Please design the undriven side of a robot's knee fork. It links the shin's top block to a bearing on the knee axis. Take the knee axis as datum, with distances ahead of it and below it along the shin. Depth counts outward from the block's end face.

- The bearing is 15 × 21 × 4 mm and lies from 0 to 4 mm deep.
- The block's end face runs from 36 to 54 mm ahead, and from 1.1 mm above to 14.9 mm below.
- Its M3 threads are at 50.5 ahead, 2.9 below, and at 39.5 ahead, 10.9 below.
- Its 3 mm dowels are at 39.5 ahead, 2.9 below, and at 50.5 ahead, 10.9 below.
- Screw heads on the thigh come within 0.6 mm of the inner side. A rocker turns round the knee axis from 4.5 mm outward.

In a hop the leg pushes with about 120 N. The rod that works the ankle pulls the shin against the knee with up to 375 N more (10.5 N m on a 28 mm lever). Together that is about 500 N, which may all come on this side. The other side takes the knee's torque. Eighty a year, indoors.

Only about 5 mm of depth is free, and the bearing is 4 mm wide, so the part is a flat 4 mm plate. That leaves 0.5 mm to the rocker. It is milled from 7075 plate and faced.

Round the bearing the plate has a 14 mm radius, which leaves 3.5 mm of wall. From there it narrows to the block's 16 mm height. A window between bearing and block saves weight and leaves strips of about 5 mm above and below. At the window's far end, 500 N on a 30 mm lever loads the strips, 15 mm apart, with 1000 N each, or 50 MPa. Half the load on each, over half the window's 20 mm length, bends them with 150 MPa more. 7075-T6 yields at about 460 MPa, so these 200 MPa are safe.

The bearing bore runs straight through with no shoulder, because the full thickness is needed to support the ring. It is cut to 21.02 mm and the bearing is bonded in.

Two close-fitting dowel holes fix the plate's position on the block, so the bearing lines up with the driven side. The screws pass through 3.4 mm holes and only clamp.

The model, in build123d:

```python
"""Idle knee cheek. x runs back, y up along the shin, and z is the depth; the knee axis stands at KNEE_AT, about (45, 194.9)."""

import math
from build123d import *

SHIN = 200
PRESS = 0.02
CLEAR = {2: 2.4, 2.5: 2.7, 3: 3.4, 4: 4.5}
DOWEL = 3
BEARINGS = {"684": (4, 9, 4), "694": (4, 11, 4), "MR128": (8, 12, 3.5), "6800": (10, 19, 5), "6702": (15, 21, 4), "6802": (15, 24, 5), "6705": (25, 32, 4), "RAU3005": (30, 41, 5)}  # bore, outside, width
OUTPUT_CIRCLE = 18
OUTPUT_SPIGOT = 10
RAKE = 13  # degrees between y and the line from ankle to knee
KNEE_AT = (SHIN * math.sin(math.radians(RAKE)), SHIN * math.cos(math.radians(RAKE)))
FORK_THICK = 4
FORK_R = 14
KNEE_BLOCK_Z = (180, 196)
KNEE_BLOCK_DEPTH = 18
KNEE_SCREWS = [(-5.5, 192), (5.5, 184)]
KNEE_DOWELS = [(5.5, 192), (-5.5, 184)]
CENTRE = [(0, 0)]


def polar(r, angle):
    return r * math.cos(math.radians(angle)), r * math.sin(math.radians(angle))


def on_circle(d, angles):
    return [polar(d / 2, a) for a in angles]


def spaced(count, first=0):
    return [first + 360 * k / count for k in range(count)]


def moved(points, u, v):
    return [(a + u, b + v) for a, b in points]


def face_of(runs):
    """A face bounded by lines (two points) and arcs (three points)."""
    runs = [[Vector(p) for p in run] for run in runs]
    return Face(Wire([Edge.make_three_point_arc(*run) if len(run) == 3 else Edge.make_line(*run) for run in runs if (run[0] - run[-1]).length > 1e-6]))


def wrap(circles):
    """The outline that runs anticlockwise round circles (x, y, r); a negative r is a hollow bend."""
    normals = [math.degrees(math.atan2(b[1] - a[1], b[0] - a[0]) - math.acos((a[2] - b[2]) / math.dist(a[:2], b[:2]))) for a, b in zip(circles, circles[1:] + circles[:1])]
    touch = lambda c, angle: Vector(c[:2]) + Vector(polar(c[2], angle))
    runs = []
    for k, c in enumerate(circles):
        come, go = normals[k - 1], normals[k]
        sweep = (go - come) % 360 if c[2] > 0 else -((come - go) % 360)
        runs += [[touch(c, come), touch(c, come + sweep / 2), touch(c, go)], [touch(c, go), touch(circles[(k + 1) % len(circles)], go)]]
    return face_of(runs)


def slab(face, z0, z1, plane=Plane.XY, mode=Mode.ADD):
    extrude(plane.offset(min(z0, z1)) * face, amount=abs(z1 - z0), dir=plane.z_dir, mode=mode)


def pocket(face, z0, z1, plane=Plane.XY):
    slab(face, z0, z1, plane, Mode.SUBTRACT)


def turned(profile, at=CENTRE, plane=Plane.XY, mode=Mode.ADD):
    """Revolves a half section (r, z) about the plane's normal at each place."""
    round_body = Solid.revolve(face_of([[(a[0], 0, a[1]), (b[0], 0, b[1])] for a, b in zip(profile, profile[1:] + profile[:1])]), 360, Axis.Z)
    add([plane * Pos(u, v) * round_body for u, v in at], mode=mode)


def hole(d, z0, z1, at=CENTRE, plane=Plane.XY):
    turned([(0, z0), (d / 2, z0), (d / 2, z1), (0, z1)], at, plane, Mode.SUBTRACT)


OUTPUT_HOLES = on_circle(OUTPUT_CIRCLE, spaced(4, 45))
OUTPUT_DOWEL = on_circle(OUTPUT_CIRCLE, [90])
driven = False

corner, u = 3.5, KNEE_BLOCK_DEPTH / 2 - 3.5
low, high = KNEE_BLOCK_Z[0] + corner, KNEE_BLOCK_Z[1] - corner
with BuildPart() as cheek:
    slab(wrap([(*KNEE_AT, FORK_R), (-u, high, corner), (-u, low, corner)]), 0, FORK_THICK)
    pocket(wrap([(KNEE_AT[0] - 21, KNEE_AT[1] - 3, 6.5), (KNEE_AT[0] - 30, KNEE_AT[1] - 4.5, 5)]), 0, FORK_THICK)
    hole(CLEAR[3], 0, FORK_THICK, KNEE_SCREWS)
    hole(DOWEL + PRESS, 0, FORK_THICK, KNEE_DOWELS)
    if driven:
        hole(OUTPUT_SPIGOT, 0, FORK_THICK, [KNEE_AT])
        hole(CLEAR[3], 0, FORK_THICK, moved(OUTPUT_HOLES, *KNEE_AT))
        hole(DOWEL + PRESS, 0, FORK_THICK, moved(OUTPUT_DOWEL, *KNEE_AT))
    else:
        hole(BEARINGS["6702"][1] + PRESS, 0, FORK_THICK, [KNEE_AT])  # this bearing is bonded in

result = cheek.part
```
